Three upright copper bars at 400 V, each 60.3 mm wide and 115 mm apart, stand in the notches of an insulating comb, and a clamp must hold them there when a short circuit of 105 kA peak drives them sideways with 0.173 x 105² / 115 = 16.6 N per mm of length, which the notches take. The bars' front faces stand 0.3 mm proud of the comb, two 9 mm holes run through comb and steel rail midway between the bars, 57.5 mm from the middle, and bolts can be turned only from the rear. An earthed steel partition lies 27.5 mm in front of the copper, live parts need 8 mm of air to earthed metal, and the yearly need is 400.

A metal strap here would join three phases, so the clamp is a bar of glass-polyester laminate, 332 x 20 x 20 mm, routed from plate. It spans all three conductors and bears on the copper alone, since the comb lies 0.3 mm further back.

Nobody can hold a nut in front, so the clamp is its own nut: two M8 threads through the full 20 mm, or 2.5 diameters. They are tapped across the layers of glass, because a bolt driven in along the layers would split them.

The bolts stand midway between bars. That leaves 27 - 4 = 23 mm from each earthed bolt to live copper, where 8 mm is needed. The depth of 20 mm also keeps the clamp and its bolt ends within the 27.5 mm before the partition.

The part in build123d (millimetres):

```python
"""Riser clamp. Two bolts through the rear rail and the comb draw it on to the risers, the three upright bars.
x runs from the cubicle's left side, with the middle bar at 400, y from the frame's front to the rear, and z upward from the clamp's middle."""

import math
from build123d import *

WIDTH = 800
DEPTH = 580
MIDDLE = WIDTH / 2
POST_D = 50
REAR_RAIL_Y = DEPTH - POST_D
RISER_T = 9.525
SUPPORT_T = 20
SUPPORT_THREAD = (8, 22)
POLE_PITCH = 115
RISER_Y = REAR_RAIL_Y - 76  # the risers' rear faces
BRACE_L = 332
BRACE_BOLT_XS = (MIDDLE - POLE_PITCH / 2, MIDDLE + POLE_PITCH / 2)
ADD, CUT = Mode.ADD, Mode.SUBTRACT
WAYS = {"X": (1, 0, 0), "Y": (0, 1, 0), "Z": (0, 0, 1)}


def plane(axis, at):
    return {"X": Plane.YZ.offset(at), "Y": Plane.XZ.offset(-at), "Z": Plane.XY.offset(at)}[axis]


def prism(sketch, axis, start, end, mode=ADD, draft=0):
    """Extrudes a sketch along an axis; with draft it narrows toward the end."""
    way = Vector(WAYS[axis]) * math.copysign(1, end - start)
    faces = [face if face.normal_at().dot(way) > 0 else -face for face in (plane(axis, start) * sketch).faces()]
    extrude(faces, amount=abs(end - start), dir=way, taper=draft, mode=mode)


def pattern(sketch, points):
    return Sketch([Pos(*point) * sketch.face() for point in points])


def circles(d, points=((0, 0),)):
    with BuildSketch() as sketch:
        Circle(d / 2)
    return pattern(sketch, points)


def block(xs, ys, zs, mode=ADD):
    with Locations(tuple(sum(span) / 2 for span in (xs, ys, zs))):
        Box(*(abs(b - a) for a, b in (xs, ys, zs)), mode=mode)


def about(size, middle=0):
    return middle - size / 2, middle + size / 2


def holes(d, points, axis, start, end):
    prism(circles(d, points), axis, start, end, CUT)


ys = (RISER_Y - RISER_T - SUPPORT_T, RISER_Y - RISER_T)
with BuildPart() as clamp:
    block(about(BRACE_L, MIDDLE), ys, about(SUPPORT_T))
    holes(SUPPORT_THREAD[0], [(x, 0) for x in BRACE_BOLT_XS], "Y", *ys)

result = clamp.part
```
